A drone's transmitter has a large four-way pad at its lower right: the thumb tips it forward, back, left or right to work a navigation switch. Heights in mm from the case's outer face.

Requirements:
- Hole in the case: 37.1 across at the face and 36.9 at the inside of the wall, at -1.8. A low ring round the hole stands 1 high.
- Switch: stem 2.4 square, tip at +0.5, tilting 3 degrees every way about a pivot at -12.5. Springs inside centre it.
- The pad is on its switch before the case closes over it.
- It may not rub or jam at full tilt, nor come out.
- The thumb must feel the centre and the four directions without looking.
- Make 30,000 a year, in black.

Tilt sets the clearances. At the ring's top the pad moves 13.5 x sin 3° = 0.7 mm sideways, so a 35 mm pad, with more than 1 mm of gap there, stays free.

A flange 38.6 mm across keeps it in. Its edge rises 19.3 x sin 3° = 1.0 mm at full tilt, so I set it 1.3 mm below the wall.

The top stands 3 mm above the face. A ring groove marks the centre, and four straight grooves on the diagonals divide the directions, so each direction is a smooth field between two grooves.

It is an ABS moulding, hollow underneath: the top is 2 mm thick and the skirt about 1.5 mm, with the inside corners rounded to 0.8 mm. A short hub carries a square socket 3.5 mm deep, whose four crush ribs grip the stem. The square also keeps the pad from turning, so the grooves stay on the diagonals.

The part in build123d (millimetres):

```python
"""Round pad. Here z runs from the back of the case, whose outer face is at DASH_Z."""

import math
from build123d import *

DRAFT = 1
CORNER_R = 0.8
TX_WALL = 1.8
DECK_Z = 42
SPINE_Z = 47
DASH_Z = 40
PAD_KEY_D = 35
PAD_TOP = 43
TACT_STEM_D = 3.4
STEM_TOP = 40.5
SLIDE_STEM = 2.4
SOCKET_DEPTH, RIB_R, RIB_GRIP, KEY_HUB_D = 3.5, 0.25, 0.1, 7  # crush ribs in the socket of each key
FLANGE_T, FLANGE_W, FLANGE_PLAY = 1.2, 1.3, 0.3  # each key is captive behind the case's wall
UP = (Align.CENTER, Align.CENTER, Align.MIN)
CUT = Mode.SUBTRACT


def tan(degrees):
    return math.tan(math.radians(degrees))


def moved_in(points, z, inset):
    """The corners of a level polygon whose sides are moved in by inset."""
    corners = [Vector(p[0], p[1], z) for p in points]
    if sum(a.cross(b).Z for a, b in zip(corners, corners[1:] + corners[:1])) < 0:
        corners.reverse()
    inward = [Vector(0, 0, 1).cross(b - a).normalized() for a, b in zip(corners, corners[1:] + corners[:1])]
    return [p + (m + n) * (inset / (1 + m.dot(n))) for p, m, n in zip(corners, inward[-1:] + inward, inward)]


def flat(points, z=0, inset=0):
    return Face(Wire.make_polygon(moved_in(points, z, inset)))


def pin(d, tip, root, mode=Mode.ADD, draft=DRAFT):
    """A boss or cored hole along z at the current places: d across at its tip, wider toward its root."""
    radii = [d / 2, d / 2 + abs(root - tip) * tan(draft)]
    with Locations((0, 0, min(tip, root))):
        if draft:
            Cone(*(radii if tip < root else radii[::-1]), abs(root - tip), align=UP, mode=mode)
        else:
            Cylinder(d / 2, abs(root - tip), align=UP, mode=mode)


def spun(points, mode=Mode.ADD):
    """A (radius, z) outline revolved about z."""
    add(Solid.revolve(Plane.XZ * flat(points), 360, Axis.Z), mode=mode)


def stem_socket(size, mouth, floor, square=False):
    """A socket along z whose four crush ribs grip a stem of this size."""
    with BuildSketch(Plane.XY.offset(mouth)) as socket:
        Rectangle(size + 0.1, size + 0.1) if square else Circle(size / 2 + 0.05)
        with PolarLocations(size / 2 - RIB_GRIP + RIB_R, 4):
            Circle(RIB_R, mode=CUT)
    extrude(socket.sketch, floor - mouth, mode=CUT)


def stem_hub(roof, square=False, d=KEY_HUB_D):
    """A key's hub, down from its roof, with the socket that is pressed on its switch's stem."""
    stem = SLIDE_STEM if square else TACT_STEM_D
    pin(d, STEM_TOP - SOCKET_DEPTH, roof + 0.2)
    stem_socket(stem, STEM_TOP - SOCKET_DEPTH, STEM_TOP, square)
    pin(stem - 0.8, roof, STEM_TOP, CUT)


TRIM_LOW, CENTRE_LOW, OVAL_LOW = (face - TX_WALL - FLANGE_PLAY - FLANGE_T for face in (DECK_Z, SPINE_Z, DASH_Z))
PAD_LOW = OVAL_LOW - 1  # its flange rises so far as it tilts

with BuildPart() as key:
    r, low, top, rim = PAD_KEY_D / 2, PAD_LOW, PAD_TOP, PAD_KEY_D / 2 + FLANGE_W + 0.5
    spun([(0, top), (5.2, top - 0.1), (5.6, top - 0.6), (6.4, top - 0.6), (6.8, top - 0.2), (r - 2, top), (r - 0.1, top - 1), (r, low + FLANGE_T), (rim, low + FLANGE_T), (rim, low),
          (r - 1.4, low), (r - 1.6, top - 2), (0, top - 2)])
    stem_hub(top - 2, True)
    rings = key.edges().filter_by(GeomType.CIRCLE)
    fillet([e for e in rings.filter_by_position(Axis.Z, top - 2.01, top - 1.99) if e.radius > SLIDE_STEM], CORNER_R)
    fillet(rings.filter_by_position(Axis.Z, low + FLANGE_T - 0.01, low + FLANGE_T + 0.01).sort_by(SortBy.RADIUS)[0], CORNER_R)
    with Locations((0, 0, top)), PolarLocations(12.5, 4, 45):
        Box(12, 1, 1.2, mode=CUT)

result = key.part
```
